A small gear motor turns the cams that drop paper cups one at a time in a vending machine, and this gear sits on its plain 6 mm steel shaft, which has a flat. It drives a sintered nylon cam gear of module 1.25 with 16 teeth and a 20° pressure angle, 25 mm away, whose teeth may be out by a tenth or two; the pocket round the shaft is 34 mm across and 8.4 mm high, with the shaft ending 1 mm above its floor. The cam takes up to 1.2 N m in a jam, nobody will grease it, and 300 are built a year.

At 25 mm between centres and module 1.25 the two gears share 40 teeth, so this one has 24. It turns the cam one and a half times as fast as the motor and sees 1.2 × 1.5 = 1.8 N m. On its 15 mm pitch radius that is 120 N at the tooth.

A plastic gear pressed onto a 6 mm shaft would creep and start to slip. I choose free-cutting brass, which bonds well with retaining compound and runs dry against nylon. Its bore is reamed to 6.02 mm, a slip fit on the shaft, and the compound fixes it, so there is no set screw to come loose in a closed pocket.

A press fit is too tight for this motor. With a bore of 5.97 mm, 0.03 mm tight, the gear would grip 7.2 mm of the shaft at some 200 MPa, so with a friction of 0.1 it would take about 0.1 × 200 × π × 6 × 7.2 = 2,700 N to press on. The output shaft of a small gear motor can't be backed from behind and bears a few hundred newtons at most. The slip fit goes on by hand. At 15 MPa the compound holds 15 × π × 6 × 7.2 × 3 = 6,100 N mm, or about 4.9 N m with a fifth lost to the flat, against the 1.8 N m it sees. It is put into the bore, not on the shaft, so that the shaft pushes the surplus away from the motor's bearing. A 0.2 mm strip between the gear and the pocket's roof keeps the gear at its height until the compound sets, and is then drawn out through the opening toward the cam.

The gear is 8 mm thick, which fills the pocket but for 0.4 mm, and 32.5 mm across its tips. Bending at a full tooth's root is about 120 / (8 × 1.25 × 0.34) = 35 MPa. I thin the teeth by 0.25 mm, so the rougher nylon gear can't bind. That takes the root from about 2.16 to 1.94 mm and its bending to 35 × (2.16 / 1.94)² = 43 MPa, which brass bears easily. The blank is turned and the teeth are hobbed.

CAD program (FreeCAD, mm):

```python
"""Cup pinion. The pocket's floor lies at z = 19, and the motor's shaft comes down from above."""

import math

import FreeCAD as App
import Part
from FreeCAD import Vector


def polar(radius, angle):
    return Vector(radius * math.cos(math.radians(angle)), radius * math.sin(math.radians(angle)), 0)


def gear(module, teeth, backlash):
    """A face of involute teeth of 20 degrees; the first one's middle lies on +x."""
    pitch_r = module * teeth / 2
    base, tip, root = pitch_r * math.cos(math.radians(20)), pitch_r + module, pitch_r - 1.25 * module
    involute = lambda r: math.tan(math.acos(base / r)) - math.acos(base / r)
    half = lambda r: math.degrees((math.pi * module / 2 - backlash) / (2 * pitch_r) + involute(pitch_r) - involute(max(r, base)))
    foot = max(base, root)
    edges = []
    for k in range(teeth):
        middle = 360 * k / teeth
        rising = [polar(r, middle - half(r)) for r in (foot, (foot + tip) / 2, tip)]
        falling = [polar(r, middle + half(r)) for r in (tip, (foot + tip) / 2, foot)]
        if foot > root:
            edges.append(Part.makeLine(polar(root, middle - half(root)), rising[0]))
        edges.append(Part.Arc(*rising).toShape())
        edges.append(Part.makeLine(rising[-1], falling[0]))
        edges.append(Part.Arc(*falling).toShape())
        if foot > root:
            edges.append(Part.makeLine(falling[-1], polar(root, middle + half(root))))
        edges.append(Part.makeLine(polar(root, middle + half(root)), polar(root, middle + 360 / teeth - half(root))))
    return Part.Face(Part.Wire(edges))


SEPARATOR_BASE = 19
MODULE = 1.25
PINION_TEETH = 24
BACKLASH = 0.25
GEAR_Z = (SEPARATOR_BASE + 0.2, SEPARATOR_BASE + 8.2)
PINION_BORE = 6.02  # a slip fit on the 6 mm shaft, held with retaining compound

bottom = Vector(0, 0, GEAR_Z[0])
height = GEAR_Z[1] - GEAR_Z[0]

pinion = gear(MODULE, PINION_TEETH, BACKLASH).translated(bottom).extrude(Vector(0, 0, height))
pinion = pinion.cut(Part.makeCylinder(PINION_BORE / 2, height, bottom))

result = pinion
Part.show(result)
```
